Four round sockets connect a robot arm to its cell: one with an M16 thread for power and three with M12. This part holds them in the side of the cast base. Their lock nuts behind it measure 19 and 14 mm across flats. The base offers an upright flat recess of 103 × 33 mm and, centred in it, a window of 82 × 20 mm for nuts and cables, framed by a sponge gasket 3 mm wide. M3 threads lie at ±46.5 mm across and ±11 mm up from the centre. The sockets may stand no more than 15 mm out from the recess's floor, and each is 11 mm long outside its panel. It sees coolant splash, dust and the tug of plugs; 800 are needed a year.

A flat plate does everything asked, so I laser it from 3 mm 5052 sheet, with no bends and no tool to pay for. With the sockets' 11 mm that makes 14 mm, inside the limit, and 3 mm is stiff enough for plugs to be pushed and pulled.

The outline is 102 × 32 mm with 4 mm corners, which leaves 0.5 mm all round in the recess. Four 3.4 mm holes match the threads. The sockets' own holes are 16.2 and 12.2 mm. At 16 and 12 mm their threads would have no play, and a laser that cuts 0.1 mm small could keep a socket out.

The nuts decide where the sockets go. Across its corners the M16 nut is 22 mm and an M12 nut 16 mm, and all must fit side by side in the 82 mm window. I put the power socket at −29 mm and the others at −8, 11 and 30 mm. That leaves about 2 mm between the large nut and its neighbour, nearly 3 mm between the small ones, and 1 mm to the window's end. The window is only 20 mm high, so the M16 nut is tightened before the panel goes on, and left with two flats level.

The model, in CadQuery:

```python
"""Connector panel. ."""

import cadquery as cq

CLEAR = {2: 2.4, 3: 3.4, 4: 4.5, 5: 5.5, 6: 6.6, 12: 13.5}
PANEL_W = 102
PANEL_H = 32
PANEL_T = 3
PANEL_SCREWS = [(u, v) for u in (-46.5, 46.5) for v in (-11, 11)]
PANEL_SOCKETS = {"power": (-29, 16), "network": (-8, 12), "signals": (11, 12), "stop": (30, 12)}  # place, thread
SOCKET_PLAY = 0.2  # of a socket's thread in its hole, on the diameter


def drilled(body, points, d, z0, z1):
    holes = cq.Workplane("XY", origin=(0, 0, z0)).pushPoints(points).circle(d / 2).extrude(z1 - z0)
    return body.cut(holes)


panel = (
    cq.Workplane("XY")
    .box(PANEL_W, PANEL_H, PANEL_T, centered=(True, True, False))
    .edges("|Z")
    .fillet(4)
)
panel = drilled(panel, PANEL_SCREWS, CLEAR[3], 0, PANEL_T)
for at, thread in PANEL_SOCKETS.values():
    panel = drilled(panel, [(at, 0)], thread + SOCKET_PLAY, 0, PANEL_T)

result = panel
```
